Two 8 mm air hoses leave the end of a control box on top of a spraying machine and must be guarded as they run along the frame and round a square corner. The frame's top beams are 110 mm wide and flat. The hose line lies 30 mm in from their outer faces, and its corner is 450 mm from the box. The hoses come out one above the other, 8.4 mm apart, through a 20 mm hole centred 13 mm above the beams. Past the corner, the guard should cover about the same length again. Paint mist settles on everything, and people wipe the frame down. The run is made of two pieces, so 120 are needed a year.

A closed section keeps mist and cleaning rags off the hoses, and box tube gives it without a bend or a lid. I take 40 × 25 × 2 mm S235 tube and lay it flat on the beam. Its bore is 36 × 21 mm, and the stacked hoses need 8 + 8.4 = 16.4 mm of height. The tube's middle is 12.5 mm up, so its bore surrounds the 20 mm hole in the box closely enough for a straight run.

Both legs are 450 mm long on the centreline, with one end square and the other mitred at 45°. The section is symmetrical, so the same piece serves before and after the corner, and the saw needs one stop and two settings, square and 45°. The pieces are welded to the beams and to each other, then coated with the frame.

The model, in CadQuery:

```python
"""Top trunking, stood on its square end: z runs along the tube from the middle of that end, and x points to the outside of the corner."""

from math import radians, tan
import cadquery as cq

HALF = 1000
TRUNKING = (40, 25, 2)
TRUNKING_IN = 30
CONSOLE_X = 120
CONSOLE_W = 800


def slab(w, h, r, z0, z1):
    """A plate with round corners."""
    return (
        cq.Workplane("XY", origin=(0, 0, z0))
        .rect(w, h)
        .extrude(z1 - z0)
        .edges("|Z")
        .fillet(r)
    )


def tube(w, h, wall, length, start=0, end=0):
    """Box tube along z from 0; its ends are mitred about y."""
    outer = slab(w, h, 1.5 * wall, -w, length + w)
    inner = slab(w - 2 * wall, h - 2 * wall, 0.5 * wall, -w, length + w)
    a, b = w * tan(radians(start)), w * tan(radians(end))
    mitres = (
        cq.Workplane("XZ")
        .polyline([(-w, -a), (w, a), (w, length + b), (-w, length - b)])
        .close()
        .extrude(h, both=True)
    )
    return outer.cut(inner).intersect(mitres)


TRUNKING_L = HALF - TRUNKING_IN - CONSOLE_X - CONSOLE_W / 2

result = tube(*TRUNKING, TRUNKING_L, end=45)
```
